A robot-shaped lobby kiosk of 24 kg needs the piece that joins its column to four levelling feet, 300 a year. From the column's axis, with the front toward -y, the feet have M8 threaded stems at (±138, -116) and (±152, 132), and the column's foot, 204 mm wide and reaching from y = -47 to 57, brings M8 nuts at (±72, -25) and (±72, 35), a 6.5 mm locating hole at (-85, -5), an 8 x 6.5 mm slot at (85, -5), and two M16 jacks at (±65, 5) that must pass freely to the floor. One foot can push up with 1.5 kN when somebody leans on the kiosk; the underside stands 12 mm off the floor with nothing but the feet and jacks below it, people's shoes and hands meet the edge, and the floor area is 500 x 400 mm.

The plate works as a cantilever from the column's edge to a foot, up to 90 mm out. In 8 mm S235, on a lobe counted as 170 wide, 1.5 kN gives 1500 x 90 / 1813 = 74 MPa, well under 235.

Thickness is also set by the column screws. They enter from below, and their 18.5 mm countersinks are 4.75 deep, so a 5 mm plate would keep only 0.25 mm under the heads. At 8 mm there is 3.25, and the feet get 8 mm of M8 thread.

The outline is laser cut, 424 x 341, with two front lobes that reach out to the front feet and a rounded notch between them. The four foot holes are tapped. Two seats of 5.98 are reamed for pressed 6 mm dowels, which meet the column's hole and slot. The jacks pass 20 mm holes, 2 mm clear all round. Both outer edges are chamfered 0.5 for hands and shoes.

The model, in build123d:

```python
"""Base plate."""

from build123d import *

CLEAR = {2: 2.4, 3: 3.4, 4: 4.5, 6: 6.6, 8: 9}  # clearance holes, ISO 273
DOWEL_SEAT = 5.98
BASE_T = 8
BASE_EDGE = 0.5  # chamfer round both faces
BASE_NOTCH = (0, -44, 14)
BASE_CORNERS = [(48, -178, 74), (187, -146, 76), (224, 176, 98)]  # x, y, radius
FEET = [(side * x, y) for side in (1, -1) for x, y in ((138, -116), (152, 132))]
BASE_SINK = 18.5
BASE_BOLTS = [(x, y) for x in (-72, 72) for y in (-25, 35)]
BASE_DOWELS = [(-85, -5), (85, -5)]
ANCHORS, ANCHOR_HOLE = [(-65, 5), (65, 5)], 20  # the column's two M16 jacks pass through here


def contour(corners):
    """A face through corners (x, y, radius)."""
    with BuildSketch() as face:
        Polygon(*[corner[:2] for corner in corners], align=None)
        for x, y, radius in corners:
            if radius:
                fillet(face.vertices().sort_by_distance((x, y, 0))[0], radius)
    return face.sketch


def break_edges(edges, size):
    """A size of 0 leaves the blank as the laser cuts it."""
    if size:
        chamfer(edges, size)


FLIP = Rot(180, 0, 0)


def at(place, points, z=0, turn=Location()):
    """One place for each point, at that z of the frame."""
    return [place * Pos(x, y, z) * turn for x, y in points]


edge = BASE_EDGE

with BuildPart() as base:
    extrude(contour([BASE_NOTCH] + BASE_CORNERS + [(-x, y, r) for x, y, r in reversed(BASE_CORNERS)]), BASE_T)
    break_edges(base.edges().filter_by(Plane.XY), edge)
    with Locations(*FEET):
        Hole(8 / 2)  # M8
    with Locations(*at(Location(), BASE_BOLTS, 0, FLIP)):
        CounterSinkHole(CLEAR[8] / 2, BASE_SINK / 2, counter_sink_angle=90)
    with Locations(*BASE_DOWELS):
        Hole(DOWEL_SEAT / 2)
    with Locations(*ANCHORS):
        Hole(ANCHOR_HOLE / 2)

result = base.part
```
